Contact face for a sprung copper finger in a 690 V, 1000 A switch. Eight fingers share a pole's current.

- The finger is 5 mm thick. Its flat edge offers 18 mm of height for the tip.
- Closed, that edge stands 3 mm from the fixed contact, a silver-tin-oxide face 12 mm high whose middle is level with the tip's.
- The finger arrives a few degrees off parallel, upper edge first, and rocks until the faces lie flat.
- Springs press with at least 73 N. At a fault's peak the current's own loop through finger and braid adds about 150 N.
- Current: 125 A steady; in a fault 8.1 kA for 1 s, with a 17.9 kA peak. The tip must not weld fast.
- Separate arcing toes touch first and part last, so the switching arc burns elsewhere.
- 10,000 operations in dry air, without grease.
- The joint to the finger must survive the fault's heat.
- Yearly need: 64,000. The material dominates the cost.

Since the toes take the arc, this tip needs low resistance and must not weld, more than it must resist burning. Silver-nickel suits that: it conducts well, brazes straight to copper, and differs from the silver-tin-oxide opposite, which makes sticking less likely. At the 17.9 kA peak, the current crowding through the touching spots pushes the faces apart with about 95 N, more than the springs' 73 N. Only the loop's 150 N keeps them shut, with 73 + 150 − 95 = 128 N left. That they don't weld at this force is for the switch's short-circuit test to show.

The tip is a plain block, 5 × 8 × 3 mm. Its width is the finger's thickness, so no silver overhangs, and 3 mm fills the space to the fixed face. At 8 mm high it keeps 2 mm inside the fixed face above and below, which leaves room for the small slide as the finger rocks flat. The steady load is 125 / (5 × 8) = 3.1 A/mm².

One tip holds 0.12 cm³, about 1.2 g, or some 77 kg a year. Pressing and sintering gives the block its shape without turning silver into chips. It has no holes or steps, so it can be pressed along its thickness, and its flat back takes an even film of braze.

The part in CadQuery (millimetres):

```python
"""Moving tip."""

import cadquery as cq

FINGER_T = 5
TIP_T = 3
TIP_H = 8

wide = FINGER_T
high = TIP_H
thick = TIP_T

result = cq.Workplane("XY").rect(wide, high).extrude(thick)
```
